The tray is lower shell, face and earth of a plug-in supply that fills a bay 73.5 mm wide, 40 high and 185 deep; 60,000 needed yearly. From left side, face and underside (x, y, z), its face takes a 40×40×28 fan at x21.4 z20, screwed on a 32 square, a C14 inlet at x54 z22.5 (hole 20×27.5), a 4.6 lamp at x70 z30, and 1.8 handle pins at y−4.6 z20, pulling forward with 50 N each at x4.9 and x37.9. Its floor takes 3.9 mm post shanks at x/y 64/25, 7.5/35.5, 7.5/178.5, 66/172, 7/112, 67.2/65 and 48/26, and at its rear, x19.35, a 3×10 bay tab; its right wall takes a latch riveted at y43, z11.8 and z24.2, with teeth passing out at y8.2–17.2 and an end (z9.5–23.7) that swings 5.7 mm left in the face; a lid, screwed at y64 and y161, z33.3, meets the walls at z30, closes the rear from z11.3 up with a grille and holds two 6 mm tabs on top of the face at x49.5 and x58.5. The card edge of a 1.6 mm board leaves the rear at z8.5, and a strap takes a 5 mm hole in the face at x54 z3.5.

Galvanised steel, 0.8 mm thick, carries, earths and needs no paint; at this volume a progressive die makes it in one piece. The fan is as high as the bay, so no sheet can pass over or under it. The floor is cut away there, the left wall turns the corner as a cheek, and the rest of the face folds up from the floor.

Between fan bore and inlet only 3.4 mm of face remains to carry one handle pin. Over 39 mm of height, 50 N gives 490 N·mm, so a flange 5 mm deep along the inlet hole brings it to about 110 MPa at mid-height; the flat corner below the flange sees far more. It is 4.8 mm wide, and 9.75 mm above the underside the same sum gives 238 N·mm and about 460 MPa, past the yield of mild galvanised steel, so by that sum the tray misses its 50 N there. The flange must run on down to z6.5, its slot and relief cut to z5.5 beside the foot of the inlet hole. The same sum then gives at most 134 N·mm on the 5.6 mm left beside the fan's screw hole, about 225 MPa, and the sheet must be a stronger galvanised steel such as S320GD, which yields at 320 MPa. The floor's fold and the fan's frame, screwed on beside the corner, take a share that this sum leaves out; the pull must be tested with the fan fitted before the die is made.

Four lugs step inward by one thickness, so that the lid's sides lie flush with the walls. Their drawn collars give 1.5 mm of M3 thread. Rivet and post holes are countersunk outside, to keep the sliding faces smooth.

The model, in FreeCAD:

```python
"""Tray."""

import FreeCAD as App
import Part
from FreeCAD import Vector
from math import radians, tan

W, L, H = 73.5, 185, 39
T, R, RELIEF = 0.8, 0.8, 1.0  # sheet, inside radius, bend relief
BEND = T + R
SEAM_Z, SKIRT_Y = 30, 13
CASE_SCREW_Y, CASE_SCREW_Z = (64, 161), 33.3  # the same on both sides
LUG_W, LUG_Z, LUG_ANGLE, COLLAR = 8, 28.3, 32, 0.7  # joggled lugs behind the lid's sides
CONE_DEPTH = 0.55
SIDE_WINDOWS = [((100, 111), (15.5, 34.5)), ((153, 171), (18.5, 26))]
STRAP_HOLE = (54, 3.5, 5)
FACE_TAB_X = (49.5, 58.5)
FACE_TAB_W = 6
VENT_PITCH = (5.8, 5.4)
LIP_VENT, LIP_VENT_Z, LIP_VENTS = (4.4, 2), 4, 11
KEY_X, KEY_W, KEY_L = W / 2 - 3 * VENT_PITCH[0], 4, 12  # passes a tab in the floor of the bay
FAN = 40
FAN_DEPTH = 28
FAN_HOLES = 32
FAN_BORE = 38
FAN_X, FAN_Z = 21.4, FAN / 2
BAY_X, BAY_Y = FAN_X + FAN / 2 + 0.4, T + FAN_DEPTH + 0.5
FAN_SCREW = 4
FOOT = 4
EAR_X, EAR_W, PIVOT_Y = 16.9, 11, -4.6
BAIL_W = 5.6
PIVOT_TAIL = 1.8
INLET_X, INLET_Z = 54, 22.5
INLET_CUT = (20, 27.5)
STIFFENER = 5
LAMP_X, LAMP_Z, LAMP_HOLE, LAMP_BEZEL = 70, 30, 4.6, 6
LEAF_Z = 18
RIVET_Y = 43
RIVET_HEAD = 3.3
LATCH_PITCH = 12.4
LATCH_ZS = (LEAF_Z - LATCH_PITCH / 2, LEAF_Z + LATCH_PITCH / 2)
TOOTH_Y = 17.2
TOOTH_L = 9
TOOTH_SLOT = 4.6
LATCH_WINDOW_X, LATCH_WINDOW_Z = 66.4, (7, 24.3)
PCB, EDGE_Z = 1.6, 8.5  # CRPS: the middle of the card edge over the underside
BOARD_Z, BOARD_TOP = EDGE_Z - PCB / 2, EDGE_Z + PCB / 2
LIP_Z, GRILLE_Z = BOARD_Z - 1.5, BOARD_TOP + 2
BOARD_SCREWS, EARTH_SCREW = [(64, 25), (7.5, 35.5), (7.5, 178.5), (66, 172), (7, 112), (67.2, 65)], (48, 26)
STANDOFF_FLARE = 5


def bent(line, width, t=T, r=R):
    """Sheet whose middle follows a line of straights, extruded by the vector width."""
    across = Vector(width).normalize()
    runs = [(b - a).normalize() for a, b in zip(line, line[1:])]
    middle = [(line[0], runs[0])]
    for corner, into, out in zip(line[1:], runs, runs[1:]):
        setback = (r + t / 2) * tan(into.getAngle(out) / 2)
        middle += [(corner - into * setback, into), (corner + out * setback, out)]
    middle.append((line[-1], runs[-1]))
    left = [p + across.cross(d) * (t / 2) for p, d in middle]
    right = [p - across.cross(d) * (t / 2) for p, d in middle]

    sides = []
    for points in (left, right):
        side = []
        for i, (a, b) in enumerate(zip(points, points[1:])):
            if i % 2 == 1:  # every second stretch is a bend
                into, out = middle[i][1], middle[i + 1][1]
                rise = (b - a).Length / 2 * tan(into.getAngle(out) / 4)
                top = (a + b) * 0.5 + (into - out).normalize() * rise
                side.append(Part.Arc(a, top, b).toShape())
            else:
                side.append(Part.LineSegment(a, b).toShape())
        sides.append(side)
    start = Part.LineSegment(right[0], left[0]).toShape()
    end = Part.LineSegment(left[-1], right[-1]).toShape()
    section = Part.Wire(sides[0] + [end] + sides[1][::-1] + [start])
    return Part.Face(section).extrude(width)


def block(xs, ys, zs):
    size = [abs(b - a) for a, b in (xs, ys, zs)]
    return Part.makeBox(*size, Vector(min(xs), min(ys), min(zs)))


def rounded(xs, ys, zs, radius):
    """Block with its edges along Y rounded."""
    body = block(xs, ys, zs)
    along = [e for e in body.Edges if e.BoundBox.XLength < 0.01 and e.BoundBox.ZLength < 0.01]
    return body.makeFillet(radius, along)


def span(middle, width):
    return middle - width / 2, middle + width / 2


def countersink(body, places, outward, head):
    """Cone and land for an undercut flat head; the outward vector faces out of the sheet."""
    land = head / 2 - CONE_DEPTH
    for place in places:
        body = body.cut(Part.makeCylinder(land, T, place, -outward))
        body = body.cut(Part.makeCone(head / 2, land, CONE_DEPTH, place, -outward))
    return body


LATCH_RIVETS = [Vector(W, RIVET_Y, z) for z in LATCH_ZS]
STANDOFF_SEATS = [Vector(x, y, 0) for x, y in BOARD_SCREWS + [EARTH_SCREW]]  # on the underside
FAN_CORNERS = [(FAN_X + i * FAN_HOLES / 2, FAN_Z + j * FAN_HOLES / 2) for i in (-1, 1) for j in (-1, 1)]
LIP_VENT_XS = [W / 2 + VENT_PITCH[0] * (i - LIP_VENTS // 2) for i in range(LIP_VENTS)]

cheek = FAN_HOLES / 2 - FOOT
line = [(T / 2, H - T), (T / 2, T / 2), (W - T / 2, T / 2), (W - T / 2, H - T)]
tray = bent([Vector(x, 0, z) for x, z in line], Vector(0, L, 0))
tray = tray.cut(block((0, T), (BAY_Y, L), (SEAM_Z, H)))
tray = tray.cut(block((W - T, W), (SKIRT_Y, L), (SEAM_Z, H)))

# The fan stands in the floor; beside it the left wall turns the corner as a cheek of the face
tray = tray.cut(block((0, BAY_X), (0, BAY_Y), (0, H)))
tray = tray.cut(block((0, BEND), (0, BAY_Y + RELIEF), (0, BEND + RELIEF)))
line = [(T / 2, BAY_Y), (T / 2, T / 2), (FAN_X - cheek, T / 2)]
tray = tray.fuse(bent([Vector(x, y, 0) for x, y in line], Vector(0, 0, H)))

# The rest of the face folds up from the floor
tray = tray.cut(block((BAY_X, W), (0, BEND), (0, BEND)))
tray = tray.cut(block((W - BEND - 0.4, W), (0, BEND + 0.4), (0, BEND + 0.4)))
line = [(3, T / 2), (T / 2, T / 2), (T / 2, 3)]
tray = tray.fuse(bent([Vector(BAY_X, y, z) for y, z in line], Vector(W - BEND - 0.4 - BAY_X, 0, 0)))
tray = tray.fuse(block((BAY_X - RELIEF, W - T - 0.1), (0, T), (BEND + 0.4, H - T)))
tray = tray.fuse(block((FAN_X + cheek, BAY_X - RELIEF), (0, T), (0, H)))
for x in FACE_TAB_X:
    tray = tray.fuse(block(span(x, FACE_TAB_W), (0, T), (H - T, H)))
tray = tray.cut(block((W - T, W), (0, T + 0.4), span(LAMP_Z, LAMP_BEZEL + 0.6)))
tray = tray.fuse(block((LAMP_X, W), (0, T), span(LAMP_Z, LAMP_BEZEL)))
round_holes = [(FAN_X, FAN_Z, FAN_BORE / 2)]
round_holes += [(x, z, FAN_SCREW / 2 + 0.1) for x, z in FAN_CORNERS]
round_holes += [(LAMP_X, LAMP_Z, LAMP_HOLE / 2), (STRAP_HOLE[0], STRAP_HOLE[1], STRAP_HOLE[2] / 2)]
for x, z, radius in round_holes:
    tray = tray.cut(Part.makeCylinder(radius, BEND, Vector(x, 0, z), Vector(0, 1, 0)))
tray = tray.cut(rounded(span(INLET_X, INLET_CUT[0]), (0, BEND), span(INLET_Z, INLET_CUT[1]), 1))
tray = tray.cut(block((LATCH_WINDOW_X, W - T), (0, T), LATCH_WINDOW_Z))

# A flange beside the inlet stiffens the strip that carries the right ear
edge = INLET_X - INLET_CUT[0] / 2 - 0.2
tray = tray.cut(block((edge - BEND, INLET_X), (0, T), span(INLET_Z, INLET_CUT[1])))
line = [(edge - BEND - 1, T / 2), (edge - T / 2, T / 2), (edge - T / 2, STIFFENER)]
bottom, top = span(INLET_Z, INLET_CUT[1] - 2 * RELIEF)
tray = tray.fuse(bent([Vector(x, y, bottom) for x, y in line], Vector(0, 0, top - bottom)))

# Ears for the handle
for side in (-1, 1):
    root, ear = FAN_X + side * (FAN_BORE / 2 + 0.2), FAN_X + side * (EAR_X - T / 2)
    line = [(root, T / 2), (ear, T / 2), (ear, PIVOT_Y - BAIL_W / 2)]
    body = bent([Vector(x, y, FAN_Z - EAR_W / 2) for x, y in line], Vector(0, 0, EAR_W))
    tip = [e for e in body.Edges if e.BoundBox.YMax < PIVOT_Y and e.BoundBox.ZLength < 0.01]
    tray = tray.fuse(body.makeFillet(BAIL_W / 2, tip))
tray = tray.cut(
    Part.makeCylinder(PIVOT_TAIL / 2 + 0.05, FAN, Vector(FAN_X - FAN / 2, PIVOT_Y, FAN_Z), Vector(1, 0, 0))
)

# Lugs, joggled in by one thickness, with tapped collars
for side in (-1, 1):
    wall = W / 2 + side * (W - T) / 2
    lug = [
        (wall, LUG_Z - 2),
        (wall, LUG_Z),
        (wall - side * T, LUG_Z + T / tan(radians(LUG_ANGLE))),
        (wall - side * T, H - BEND - 0.1),
    ]
    for y in CASE_SCREW_Y:
        tray = tray.cut(block(span(wall, T), span(y, LUG_W + 2 * RELIEF), (LUG_Z - 0.8, H)))
        tray = tray.fuse(bent([Vector(x, y - LUG_W / 2, z) for x, z in lug], Vector(0, LUG_W, 0)))
        collar = Vector(W / 2 + side * (W / 2 - 2 * T - COLLAR), y, CASE_SCREW_Z)
        tray = tray.fuse(Part.makeCylinder(1.5 + T / 2, COLLAR, collar, Vector(side, 0, 0)))
        tray = tray.cut(Part.makeCylinder(1.5, COLLAR + T, collar, Vector(side, 0, 0)))

# Rear: a vented lip under the board's card edge, seats for the lid's grille in both walls, and the slot for the bay's tab
tray = tray.cut(block((0, W), (L - BEND, L), (0, BEND + 0.4)))
for xs in (0, BEND + 0.4), (W - BEND - 0.4, W):
    tray = tray.cut(block(xs, (L - BEND - 0.4, L), (0, BEND + 0.4)))
line = [(L - 3, T / 2), (L - T / 2, T / 2), (L - T / 2, LIP_Z)]
tray = tray.fuse(bent([Vector(BEND + 0.4, y, z) for y, z in line], Vector(W - 2 * (BEND + 0.4), 0, 0)))
for x in LIP_VENT_XS:
    if abs(x - KEY_X) > VENT_PITCH[0] / 2:
        tray = tray.cut(rounded(span(x, LIP_VENT[0]), (L - T, L), span(LIP_VENT_Z, LIP_VENT[1]), 0.6))
tray = tray.cut(block((0, W), (L - T, L), (GRILLE_Z, H)))
tray = tray.cut(block(span(KEY_X, KEY_W), (L - KEY_L, L), (0, LIP_Z)))

# Right wall: windows, slots for the latch teeth, rivet seats
for ys, zs in SIDE_WINDOWS + [((TOOTH_Y - TOOTH_L - 0.4, TOOTH_Y + 0.6), span(z, TOOTH_SLOT)) for z in LATCH_ZS]:
    tray = tray.cut(block((W - T, W), ys, zs))
tray = countersink(tray, LATCH_RIVETS, Vector(1, 0, 0), RIVET_HEAD)
tray = countersink(tray, STANDOFF_SEATS, Vector(0, 0, -1), STANDOFF_FLARE)

result = tray.removeSplitter()
Part.show(result)
```
